- Fixed core of a small brushless motor that hangs under a drone's arm. Datum: its mounting face, heights toward the propeller, mm.
- The arm has holes for M2 screws at 90° on a 12 mm circle; 2.5 mm of each screw reaches past the face.
- Two ball bearings, 3 x 7 x 3, carry the shaft, with their outer ends at heights 0.6 and 8.6. A washer, 4.2 x 0.4, lies in the 0.6 mm below the first. A 6.4 mm boss of the rotor enters from the other end and pushes on the second with up to 8 N.
- The wound stator has a bore of 8.64 and starts at height 6.1. Its coils reach down to 4.8.
- Torque 0.08 N m at most; the motor runs warm.
- Four per craft, 8,000 a year.

Everything here shares one axis, so I turn the base from 7075 bar and mill only the flange. It is light, and its threads hold M2 screws in a thin section.

The flange is 16 mm across and 3 mm thick: it takes all 2.5 mm of screw and stays 1.8 mm below the coils. The torque puts only 0.08 / 0.006 / 4 = 3.3 N on each screw. Four scallops take out metal between the holes.

A 9.4 mm neck ends at 6.1 mm as the stator's shoulder. Above it, an 8.6 mm tube leaves a thin gap for adhesive. The bearing seats are bored to 6.99 mm from both ends, against a 6 mm land 2 mm long, so the rotor's push goes through the upper bearing into solid metal. The tube's wall is 0.8 mm there. A tighter seat would pinch the balls; because aluminium grows more than steel when warm, the rings go in with retaining compound.

The part in OpenSCAD (millimetres):

```openscad
// Motor base.

$fn = 96;
eps = 0.01;

MOTOR_PITCH = 12;
EDGE = 0.3;
BASE_D = 16;
BASE_T = 3;
BASE_SCALLOP = [10.6, 4];
BASE_NECK_D = 9.4;
BASE_TUBE_D = 8.6;
STATOR_Z = 6.1;
BEARING_D = 7;
BEARING_W = 3;
BEARING_LAND = 6;
BEARING_Z = [0.6, 5.6];
BEARING_SEAT = BEARING_D - 0.01;
BASE_L = 11;
FINE_EDGE = 0.2;

BASE_OUTSIDE = [
    [BASE_D / 2 - EDGE, 0],
    [BASE_D / 2, EDGE],
    [BASE_D / 2, BASE_T],
    [BASE_NECK_D / 2, BASE_T],
    [BASE_NECK_D / 2, STATOR_Z],
    [BASE_TUBE_D / 2, STATOR_Z],
    [BASE_TUBE_D / 2, BASE_L - FINE_EDGE],
    [BASE_TUBE_D / 2 - FINE_EDGE, BASE_L]
];
BASE_INSIDE = [
    [BEARING_SEAT / 2 + FINE_EDGE, BASE_L],
    [BEARING_SEAT / 2, BASE_L - FINE_EDGE],
    [BEARING_SEAT / 2, BEARING_Z[1]],
    [BEARING_LAND / 2, BEARING_Z[1]],
    [BEARING_LAND / 2, BEARING_Z[0] + BEARING_W],
    [BEARING_SEAT / 2, BEARING_Z[0] + BEARING_W],
    [BEARING_SEAT / 2, EDGE],
    [BEARING_SEAT / 2 + EDGE, 0]
];

// Revolves the half section (radius, z) about z.
module lathe(profile) {
    rotate_extrude() polygon(profile);
}

module base() {
    difference() {
        lathe(concat(BASE_OUTSIDE, BASE_INSIDE));
        for (a = [45 : 90 : 315])
            rotate([0, 0, a]) translate([BASE_SCALLOP[0], 0, -eps])
                cylinder(r = BASE_SCALLOP[1], h = BASE_T + 2 * eps);
        for (a = [0 : 90 : 270])
            rotate([0, 0, a]) translate([MOTOR_PITCH / 2, 0, -eps])
                cylinder(r = 1, h = BASE_T + 2 * eps);
    }
}

base();
```
